- Low guide rail in a wafer scriber. The cutter holder slides along it, and it keeps the holder from swinging to the left.
- The holder's left flat is 2.5 mm left of the cut line. The rail's axis is 5.515 mm left of that line and 20.5 mm above the table.
- A PTFE sleeve, 170 mm long and 0.25 mm thick, is shrunk on the rail. It should leave about 0.015 mm to the flat.
- Each end lies in a steel collar with a 4 mm blind bore, 9 mm deep. The bores' mouths face each other, 174 mm apart. The collars are turned to adjust the play, and the rail must not bind them.
- Worst load: 88 N sideways from the holder, anywhere from mid-span to 20 mm from a post. The posts are 178 mm apart.
- Runs dry above the wafer; dust and isopropanol. Make 200 a year.

The holder's flat and the axis leave a radius of 3 mm, and the sleeve uses 0.25 mm of it. That makes the rod 5.5 mm thick.

At this size the hand's push decides the material. With 88 N at mid-span the stress is 88 x 178 / 4 / 16.3 = 240 MPa. C45 steel yields at about 340 MPa, so the rod springs back. It is blackened.

The ends are turned down to 3.98 mm, which lets the collars turn round them with 0.02 mm of play. But the bores also clamp the ends. With 88 N at mid-span a free end would tilt by 88 x 174² / (16 x 210000 x 44.9) = 0.0177, and 0.02 mm of play over the 7.7 mm that bear allows only 0.0026. Collars that stand firm hold back the other 0.0151, which takes 0.0151 / (174 / (2 x 210000 x 44.9) + 7.7 / (3 x 210000 x 12.3)) = 1470 N mm, or 1470 / 6.2 = 237 MPa in each end. With the load a third of the way along, the same sum gives the nearer end about 1710 N mm, or 276 MPa. The thinner ends are therefore the weak place. They stay below the 340 MPa at which C45 yields, but only by a factor of 1.2.

The thick part is 173.8 mm long between collars 174 mm apart. Its shoulders therefore hold the rod endways with 0.2 mm to spare. The ends are 8.1 mm long and never touch the bores' floors. A 0.3 mm chamfer helps them in.

CAD program (build123d, mm):

```python
"""Support rod, drawn upright with one end at z = 0; in the scriber it lies level."""

from build123d import *

BAR_D = 5.5
SUPPORT_L = 190
SUPPORT_END_D = 4
SUPPORT_END_L = 8.1
CLOSE = 0.02
EDGE = 0.3
UP = (Align.CENTER, Align.CENTER, Align.MIN)


def pin(d, length, edge=EDGE):
    with BuildPart() as piece:
        Cylinder(d / 2, length, align=UP)
        chamfer(piece.edges().filter_by(GeomType.CIRCLE), edge)
    return piece.part


length = SUPPORT_L
end_d = SUPPORT_END_D - CLOSE
end_l = SUPPORT_END_L

with BuildPart() as rod:
    add(pin(end_d, length))
    with Locations((0, 0, length / 2)):
        Cylinder(BAR_D / 2, length - 2 * end_l)

result = rod.part
```
